At each end of a laser cutter's cross rail, something must hold a rubber buffer in the path of the cutting head. The buffer is 20 mm in diameter and 20 mm long, with a 12 mm M6 stud, and lies along the rail. It should meet the rail block's end face, which spans 4.6 to 29 mm above the beam and 43 mm across, less the rail's slot in its middle, 20 mm wide and 17.5 mm high. The head weighs up to 5 kg, arrives at 600 mm/s and may be pushed on by 280 N. The beam's top is an 8 mm aluminium wall that can be tapped. When the buffer is touched, the head's plate already overhangs the stop's face by 6 mm, 30 mm above the beam, and moves further as the rubber gives. 600 a year.

Height decides this part: whatever stands on the beam must pass under the plate at 30 mm. A block 22 mm high with 5 mm screw heads on top reaches 27 mm, leaving 3 mm. The buffer's M6 hole lies 15.5 mm up, so the rubber reaches 25.5 mm and its top 8 mm bears on the block above the rail's slot.

I saw it from 25.4 x 31.75 mm 6061 bar, then drill and tap it; nothing needs milling. Two M5 screws go down through it, 9.5 mm each side of the buffer's thread and 8 mm behind the struck face. The push tips the block about its rear edge, 17.4 mm behind them. From 280 N at about 21 mm height, the middle of that contact, each screw sees about 170 N, small for M5 even with the impact added. The M6 thread is 14 mm deep for the 12 mm stud.

CAD program (build123d, mm):

```python
"""X end stop."""

import math
from build123d import *

SLAB = 25.4
PITCH = {3: 0.5, 4: 0.7, 5: 0.8, 6: 1.0, 8: 1.25, 11: 0.75, 16: 2.0, 20: 1.0, 27: 1.0}
CLEAR = {3: 3.4, 4: 4.5, 5: 5.5, 6: 6.6, 8: 9.0}
BUFFER_STUD = 12
STOP_SCREWS = [(8, -9.5), (8, 9.5)]
END_STOPS = {"Y": (47, 36.5), "X": (22, 15.5)}  # height, and that of the buffer
SEAT_W = 31.75


def spot(axis, along, u=0, v=0):
    """A point from its coordinate on the named axis and its two others, in x, y, z order."""
    return Vector({"x": (along, u, v), "y": (u, along, v), "z": (u, v, along)}[axis])


def block(x0, x1, y0, y1, z0, z1, mode=Mode.ADD):
    with Locations(((x0 + x1) / 2, (y0 + y1) / 2, (z0 + z1) / 2)):
        Box(abs(x1 - x0), abs(y1 - y0), abs(z1 - z0), mode=mode)


def rod(d, axis, start, end, at=((0, 0),), mode=Mode.ADD, end_d=None):
    """Cylinders, or cones that end at end_d, along an axis."""
    standing = (Align.CENTER, Align.CENTER, Align.MIN)
    with Locations(*[Plane(spot(axis, start, u, v), z_dir=spot(axis, end - start)).location for u, v in at]):
        if end_d is None:
            Cylinder(d / 2, abs(end - start), align=standing, mode=mode)
        else:
            Cone(d / 2, end_d / 2, abs(end - start), align=standing, mode=mode)


def holes(d, axis, start, end, at=((0, 0),), end_d=None):
    rod(d, axis, start, end, at, Mode.SUBTRACT, end_d)


def tapped(d, axis, mouth, end, at=((0, 0),)):
    """Blind tapped holes; the tap drill goes three pitches further and ends in its point."""
    way, core = math.copysign(1, end - mouth), round(d - PITCH[d], 1)
    floor = end + way * 3 * PITCH[d]
    holes(d, axis, mouth, end, at)
    holes(core, axis, end, floor, at)
    holes(core, axis, floor, floor + way * 0.3 * core, at, end_d=0)


axis = "X"

high, buffer_z = END_STOPS[axis]
with BuildPart() as stop:
    block(0, SLAB, -SEAT_W / 2, SEAT_W / 2, 0, high)
    holes(CLEAR[5], "z", 0, high, STOP_SCREWS)
    tapped(6, "x", 0, BUFFER_STUD + 2, [(0, buffer_z)])

result = stop.part
```
